Two data sockets at the rear of a bench plate reader need a backing that holds them and spreads the plug forces over the plastic wall. It lies flat against the inside of the base's 3.5 mm wall.

Datum: centre of the 25-way D-sub, seen from inside.
- D-sub: its 53 x 12.5 mm flange, 1 mm thick, sits on the side towards the wall, in a 56 x 15 mm opening. Its 39 x 10.5 mm body passes inwards. Jack screws, M3, at ±23.5 mm.
- 8-way mini-DIN: centred 62.5 mm to the right, put in from inside. Body 12 mm, flange 3.6 mm thick, M3 x 6 screws 10 mm to either side.
- Base wall: 3.5 mm screw holes at -40, 39.5 and 77.5 mm.

The base's floor is 16.5 mm below the centreline, and a screw column begins 56 mm to the left. Users push, pull and screw the plugs by hand, at room temperature. We need 1,000 a year.

Seven M3 screws have to hold here, and the jack screws see every tug on the D-sub's cable. I want metal threads for them, so the part is a flat strip of 5052 aluminium, laser cut, with the small holes drilled and tapped afterwards.

At 3 mm thick it gives the jack screws and wall screws 3 / 0.5 = 6 turns of thread. The mini-DIN's 6 mm screws lose 3.6 mm in the flange and still get 2.4 mm, nearly five turns. No loose nuts have to be held inside the base.

The strip is 131 x 20 mm. Its three wall screws stand left of the D-sub, between the sockets and right of the mini-DIN. Each socket is therefore held on both sides when a plug is pushed in, which presses the plate away from the wall.

The D-sub opening is 40 x 11 mm and the round hole 12.3 mm, so both bodies pass freely and the screws locate them.

CAD program (CadQuery, mm):

```python
"""Port plate, seen from inside. x = 0 lies 3.5 mm to the right of the D-sub's centre; z = 0 is the face against the wall."""

import cadquery as cq

dsub_x = -3.5
din_x = 59
port_screw_xs = (-43.5, 36, 74)


def span(middle, size):
    return middle - size / 2, middle + size / 2


port_t = 3
port_screws = [(x, 0) for x in port_screw_xs]
jack_screws = [(x, 0) for x in span(dsub_x, 47)]  # D-sub 25
din_screws = [(x, 0) for x in span(din_x, 20)]

dsub_window = (
    cq.Workplane("XY")
    .center(dsub_x, 0)
    .rect(40, 11)
    .extrude(port_t)
    .edges("|Z")
    .fillet(1)
)

result = (
    cq.Workplane("XY")
    .center((-50 + 81) / 2, 0)
    .rect(81 + 50, 20)
    .extrude(port_t)
    .edges("|Z")
    .fillet(2)
    .cut(dsub_window)
    .faces(">Z")
    .workplane(origin=(0, 0, 0))
    .pushPoints([(din_x, 0)])
    .hole(12.3)
    .faces(">Z")
    .workplane(origin=(0, 0, 0))
    .pushPoints(port_screws + jack_screws + din_screws)
    .hole(3)
)
```
